The wrist joints of a surgical robot arm are closed at one end by a removable cover over the drive electronics. Design that cover. Heights are measured from the joint's output face, along its axis.
- Joint case: Ø77 outside, Ø70 inside. Its rim is a plane that crosses the axis at 72 and slopes by 23°. A foam seal, 3 mm thick, goes between and should be squeezed to 2.
- Three hexagon posts, 5.5 across flats and tapped M3, 6 deep, end at height 93.1. They stand on a Ø59 circle at 60°, 180° and 300° from the high side of the rim.
- Inside: a Ø67 circuit board with its top at 85.1. The tallest part on it is Ø15, 21.5 from the axis at 90°, and ends at 97.1.
- It is knocked in vans and doorways, wiped with disinfectant, and opened for service with a hexagon key.
- 300 needed a year.

This cover gets knocked and wiped, and must look the same every time, so I mould it in PC-ABS and paint it.

It is a cup with a 2.5 mm wall and 0.6° of draft. The top is at 101, which leaves 1.4 mm over the tallest part inside. The outer edge is rounded by 6 mm, so a knock doesn't land on a sharp corner.

The open end is cut on the same 23° slope as the case, 2 mm above its rim. When the cover sits on the posts, the foam is squeezed by just that third. The screws get 0.25 Nm and no more: each then pulls with about 420 N, which is 28 MPa on the 15 mm² under its head. The 1.2 Nm that an M3 takes in steel would put some 140 MPa there and crush the plastic, which yields at about 55.

Each post enters a pocket Ø7 and 1 mm deep, which guides the cover on. A post is 6.35 across its corners and has 0.3 mm of play all round there, so it is the screws in their Ø3.4 holes that place the cover, to 0.2 mm. Above the pocket, 3.5 mm of plastic lies under the screw's head, and an M3 × 8 still reaches 4.5 mm into the post. The heads lie in notches that run out to the rim with 1.2° of draft, so the mould opens along the axis without slides for them. A low bead, 0.7 mm proud, follows the seam.

The part in build123d (millimetres):

```python
"""Small lid."""

import math
from dataclasses import dataclass
from build123d import *

BOND = 0.2  # bonded tube joints, on the diameter
PITCH = {2: 0.4, 2.5: 0.45, 3: 0.5, 4: 0.7, 5: 0.8, 6: 1, 8: 1.25, 12: 1.75}
CLEAR = {2.5: 2.9, 3: 3.4, 4: 4.5, 5: 5.5, 6: 6.6, 8: 9}
COUNTERBORE = {3: 6.5, 4: 8, 5: 10, 6: 11}
SEAM_SLANT = 23
GASKET_GAP = 2
LID_WALL, LID_DRAFT, LID_BOSS_D, LID_SEAT, LID_POCKET = 2.5, 0.6, 10, 3.5, 1
LID_BEAD, LID_BEAD_H = 0.7, 2.5  # the band along its seam
POST_H = 16
BOARD_T = 1.6
UPPER_POST_H = 8
STAR_LIFT = 0.5
STAR_T = 2
SHAFT_OUT = 9
RELIEF_W = 1.1
MOTOR_PLUG = (9, 9, 6.5)
MOTOR_PITCH = 3
POLE_HOLE = 1.6
TERMINAL, TERMINAL_PITCH, TERMINAL_HOLE = (9, 15, 11.4), 5, 1.3  # the large motors' terminal block: length, width, height; its pins and their holes
TERMINAL_Y = -17.5
TERMINAL_FRONT = 4
READ_HEAD = (5, 8, 3)
MAGNET_GAP, OPTIC_GAP, MAGNET_T, DISC_T = 0.5, 1.5, 1.5, 1
HUB_LIP = 0.6
HUB_CLEAR = 0.5
HUB_SCREW = 2
PILOT_UNDER = 0.4
BUSH_GAP = 0.5
SEAL_W = 3
SNAP_GROOVE = 1.3


class JointSize:
    """One size of joint. Heights run along its axis from the output face to the lid; the high side of the rim is toward +x."""

    def __init__(s, **sizes):
        vars(s).update(sizes)
        s.pitch = 360 / s.ways
        s.room_d = s.barrel_d - 2 * s.wall
        s.seam_z, s.top_z = s.branch_z + s.seam_rise, s.branch_z + s.lid_rise
        s.groove_d, s.socket_depth = s.branch_d - 2 * s.band_t, s.spigot_len + 0.5
        s.mouth_d = s.rim_d + 1
        s.ring_z = s.web_t + s.roller_w
        s.can_z = s.ring_z + s.ring_t
        s.front_z = s.gear_top + s.front_lift
        s.can_top = s.plate_z - s.plate_t
        s.rear_z = s.plate_z - 2.5 - s.ball_w
        s.star_z = s.plate_z + STAR_LIFT
        s.nut_z = s.star_z + STAR_T + s.friction_h
        s.thread_z = s.nut_z + RELIEF_W
        s.shaft_top = s.plate_z + SHAFT_OUT
        s.boss_z = s.rear_z - SNAP_GROOVE - 1.5
        s.liner_d = s.tube_d - 2 * s.tube_wall - BOND
        s.board_z = s.plate_z + POST_H
        s.magnet_z = s.board_z - READ_HEAD[2] - MAGNET_GAP - MAGNET_T
        s.disc_z = s.board_z - READ_HEAD[2] - OPTIC_GAP - DISC_T
        s.magnet_r, s.track_r = (s.magnet_d + s.magnet_bore) / 4, (s.disc_d + s.disc_bore) / 4
        s.hub_top = s.board_z - HUB_CLEAR
        s.tube_top, s.tube_pilot = s.hub_top - HUB_LIP, s.tube_d - PILOT_UNDER
        s.hub_screw_z = s.magnet_z + MAGNET_T + HUB_SCREW / 2 + 0.1
        s.bush_z = s.shaft_top - SEAL_W - BUSH_GAP - s.bush_l
        s.board_top = s.board_z + BOARD_T
        s.post_top = s.board_top + UPPER_POST_H
        s.notch_x = s.waist_d / 2 + 0.2 + s.notch_w / 2
        s.bend = 3 * s.bus_d + 0.3
        s.out_plug_x, s.in_plug_x = s.notch_x - s.bend - 1, -s.bend - 2
        s.phase_bend = 3.6 * s.phase_d + 0.3
        s.motor_plug, s.motor_pitch, s.motor_hole = (TERMINAL, TERMINAL_PITCH, TERMINAL_HOLE) if s.terminal else (MOTOR_PLUG, MOTOR_PITCH, POLE_HOLE)
        s.motor_plug_y = TERMINAL_Y - TERMINAL_FRONT if s.terminal else s.phase_bend + 1.5 - s.lead_r
        s.motor_pole_y = TERMINAL_Y if s.terminal else s.motor_plug_y + MOTOR_PLUG[0] - 2.5


SMALL = JointSize(  # J4 to J6, strain wave gear of size 14
    name="Small", barrel_d=77, branch_d=75, wall=3.5, blend=8, branch_z=45, branch_x=49.65, seam_rise=27, lid_rise=56, lid_round=6, ways=3,
    band_w=8.8, band_t=1.2, spigot_d=62, spigot_bore=51, spigot_len=8.5, collar_bore=57, screw=3, ring_count=6, ring_len=10, align_len=6,  # coupling
    rim_d=68, rim_t=3.5, hub_d=46, web_t=7, pilot_d=18, hub_screw=3, hub_count=6, hub_circle=36, hub_len=10, tube_d=10, tube_wall=1, tube_grip=0.02,  # output
    roller_w=10, race_d=48, gear_d=50, cup_d=36, spline_w=7, gear_top=35, bolt_circle=62, gear_quarters=(1, 3), gear_len=16, ring_t=7,  # gear
    can_d=68, waist_d=55, foot_t=3, can_screw=2.5, can_circle=60, can_len=8, brim_t=6, notch_w=7, front_lift=3.5, plate_z=67.5, plate_t=6.5, rear_len=12,  # motor can
    stator_d=50, coil_d=46.5, gap_d=30, iron_z=47, iron_h=8, coil_h=3.5, rotor_bore=21, pin_r=21.5, lead_r=22, star_root=16, arm_w=4,  # motor and brake
    ball_bore=17, ball_d=26, ball_w=5, ball_ring=19.9, shaft_bore=11, nose_d=16, nose_flats=14, clip_d=15.2, clip_t=1, groove_w=1.1, snap_d=27, seal_d=14, bush_d=13, bush_l=10,  # shaft in two sealed 6803
    friction=(29.7, 17.4, 0.4), nested=1, friction_free=1.1, friction_h=0.6, friction_n=83,  # the brake's disc spring: its star wheel slips at 0.22 Nm
    nut_d=33, disc_d=35, disc_bore=29, magnet_d=26, magnet_bore=14,  # encoders
    board_d=67, board_bore=8.5, post_circle=59, wire_d=1.8, bus_d=2.4, phase_d=1.3, sleeve_d=4, terminal=False,
)


@dataclass
class Holes:
    """Like holes. Each place is a plane at the mouth, with z out of the material."""

    name: str
    places: list
    d: float
    depth: float
    kind: str = "drill"  # or tap, ream
    blind: bool = False
    head: tuple = ()  # counterbore: diameter, depth
    sink: float = 0  # countersink: diameter
    pitch: float = 0

    def __post_init__(self):
        self.pitch = self.pitch or (PITCH[self.d] if self.kind == "tap" else 0)
        self.core = {"drill": self.d, "tap": round(self.d - self.pitch + 0.004, 1), "ream": round(self.d - 0.2, 1)}[self.kind]
        self.drilled = self.depth + {"drill": 0, "tap": 2 * self.pitch, "ream": 1}[self.kind]


def polar(r, angle):
    return r * math.cos(math.radians(angle)), r * math.sin(math.radians(angle))


def circle_of(d, count, first=0):
    return [polar(d / 2, first + 360 * k / count) for k in range(count)]


def on_face(points, z, way=1):
    return [Plane((x, y, z), x_dir=(1, 0, 0), z_dir=(0, 0, way)) for x, y in points]


def turn(points, mode=Mode.ADD):
    """Revolves a half section about z."""
    with BuildSketch(Plane.XZ, mode=Mode.PRIVATE) as half:
        Polygon(*points, align=None)
    revolve(half.sketch, axis=Axis.Z, mode=mode)


def drill(*groups):
    for h in groups:
        mouth = [(h.head[0] / 2, 0.3), (h.head[0] / 2, -h.head[1]), (h.d / 2, -h.head[1])] if h.head else [(h.d / 2, 0.3)]
        mouth = [(h.sink / 2 + 0.3, 0.3), (h.d / 2, (h.d - h.sink) / 2)] if h.sink else mouth
        step = [(h.core / 2, -h.depth), (h.core / 2, -h.drilled)] if h.kind != "drill" else []
        floor = [(h.d / 2, -h.depth), *step, (0, -h.drilled - 0.3 * h.core)] if h.blind else [(h.d / 2, -h.depth - 0.3), (0, -h.depth - 0.3)]
        with BuildPart(mode=Mode.PRIVATE) as cutter:
            turn([(0, 0.3), *mouth, *floor])
        with Locations(*h.places):
            add(cutter.part, mode=Mode.SUBTRACT)


def seam(s, lift=0):
    return Plane((0, 0, s.seam_z), x_dir=(math.cos(math.radians(SEAM_SLANT)), 0, math.sin(math.radians(SEAM_SLANT))), z_dir=(-math.sin(math.radians(SEAM_SLANT)), 0, math.cos(math.radians(SEAM_SLANT)))).offset(lift)


def post_circle(s):
    return circle_of(s.post_circle, s.ways, s.pitch / 2)


def lid_cup(s, inset):
    low = s.seam_z - s.barrel_d / 2 * math.tan(math.radians(SEAM_SLANT)) - 1
    with BuildPart(mode=Mode.PRIVATE) as cup:
        with BuildSketch(Plane.XY.offset(low)):
            Circle(s.barrel_d / 2 - inset)
        extrude(amount=s.top_z - inset - low, taper=LID_DRAFT)
        fillet(cup.edges().sort_by(Axis.Z)[-1], s.lid_round - inset)
    return cup.part


def at_posts(s, z, width):
    """A round-ended slot from each standoff out to the rim."""
    with BuildSketch(Plane.XY.offset(z), mode=Mode.PRIVATE) as slots:
        with PolarLocations(s.post_circle / 2 + 10, s.ways, s.pitch / 2):
            SlotCenterToCenter(20, width)
    return slots.sketch


def lid_outside(s):
    with BuildPart(mode=Mode.PRIVATE) as outside:
        add(lid_cup(s, -LID_BEAD))
        split(bisect_by=seam(s, GASKET_GAP + LID_BEAD_H), keep=Keep.BOTTOM)
        add(lid_cup(s, 0))
        extrude(at_posts(s, s.post_top + LID_SEAT, COUNTERBORE[3]), amount=20, taper=-2 * LID_DRAFT, mode=Mode.SUBTRACT)  # notches for the screw heads
    return outside.part


s = SMALL

with BuildPart(mode=Mode.PRIVATE) as room:
    add(lid_cup(s, LID_WALL))
    extrude(at_posts(s, s.post_top - LID_POCKET, LID_BOSS_D), amount=20, taper=-2 * LID_DRAFT, mode=Mode.SUBTRACT)  # screw bosses
with BuildPart() as piece:
    add(lid_outside(s))
    add(room.part, mode=Mode.SUBTRACT)
    split(bisect_by=seam(s, GASKET_GAP))
    drill(Holes("lid screws", on_face(post_circle(s), s.post_top - LID_POCKET, -1), CLEAR[3], LID_POCKET + LID_SEAT, head=(7, LID_POCKET)))

result = piece.part
```
